We need the upright pin that joins a kick-up tracking blade to the stern of a survey boat. Heights are z, from the hull joint; x is across the boat.

The pin stands in two acetal bushes, bored 5 mm and then pressed into their seats with 0.06 mm of interference, at z -3.8 to -0.5 and z 5.5 to 8.8. The lower bush's end face, 8.5 mm across, takes upward load. An M3 grub screw comes in from astern at z 3 and must hold the blade true fore and aft.

Below, the blade swings 80° aft on an M3 screw that lies along x at z -13. Its two cheeks are 3.2 mm apart and pinch the pin for friction. Inside them the blade has room of 4.6 mm radius round the screw, and a slot 8.04 mm wide whose sides must meet the pin as stops at both ends of the swing.

The blade's tip, at z -55, takes 10 N from ahead. Salt water, always. Three a year.

One piece has to be a round pin above and a flat tongue below. I turn it from 316 stainless steel for the salt, then mill the tongue and the flat.

The upper part is 4.94 mm in diameter and ends at z 7.5. Pressing the bushes in closes their bores by about 0.06 mm, which is all the play there is, so they must be reamed to 5 mm in place; then the pin is a free fit. An 8 mm shoulder bears on the lower bush. Bending is worst there: 10 N x 51 mm = 512 N mm, over πd³/32 = 11.8 mm³, gives 43 MPa, which 316 carries easily.

The tongue starts at z -6 and is 3 mm thick, so the cheeks need to close only 0.2 mm to pinch it. It is 8 mm wide to meet the slot's sides as a stop. Square corners would foul the blade's 4.6 mm radius, so 2.3 mm chamfers bring them in to 4.35 mm from the pivot.

On the aft side a flat, 4 mm high and 0.5 deep, gives the grub screw a face that sets the direction.

The part in CadQuery (millimetres):

```python
"""Blade stock. The grub screw, on a flat, sets the tongue and with it the blade fore and aft."""

import cadquery as cq

FITTING_Z = (-3, 8)
FITTING_GRUB_Z = 3
STOCK_D, STOCK_PLAY, STOCK_TOP, STOCK_FLAT = 5, 0.06, 7.5, (4, 0.5)
STOCK_FLANGE = (8.5, 0.8)
PIVOT_Z, PIVOT_HOLE, TONGUE_W, TONGUE_T, TONGUE_TOP, TONGUE_CHAMFER = -13, 3.2, 8, 3, -6, 2.3
SIDES = (-1, 1)


def turned(profile):
    """A solid of revolution about z from its outside (radius, z)."""
    return (
        cq.Workplane("XZ")
        .polyline([(0, profile[0][1]), *profile, (0, profile[-1][1])])
        .close()
        .revolve(360, (0, 0, 0), (0, 1, 0))
    )


def stock_profile():
    """Radius and z, from the top down."""
    r, wide, shoulder = (STOCK_D - STOCK_PLAY) / 2, TONGUE_W / 2, FITTING_Z[0] - STOCK_FLANGE[1]
    return [(r - 0.4, STOCK_TOP), (r, STOCK_TOP - 0.4), (r, shoulder), (wide, shoulder), (wide, PIVOT_Z - wide + TONGUE_CHAMFER), (wide - TONGUE_CHAMFER, PIVOT_Z - wide)]


tongue_sides = (
    cq.Workplane("XY", origin=(0, 0, TONGUE_TOP))
    .pushPoints([(side * (TONGUE_T + TONGUE_W) / 2, 0) for side in SIDES])
    .rect(TONGUE_W, 2 * TONGUE_W)
    .extrude(-20)
)
pivot = (
    cq.Workplane("YZ", origin=(0, 0, PIVOT_Z))
    .circle(PIVOT_HOLE / 2)
    .extrude(TONGUE_W / 2, both=True)
)
flat = cq.Workplane("XY").box(TONGUE_W, 2, STOCK_FLAT[0]).translate(
    (0, STOCK_FLAT[1] - (STOCK_D - STOCK_PLAY) / 2 - 1, FITTING_GRUB_Z)
)

stock = turned(stock_profile()).cut(tongue_sides).cut(pivot).cut(flat)

result = stock
```
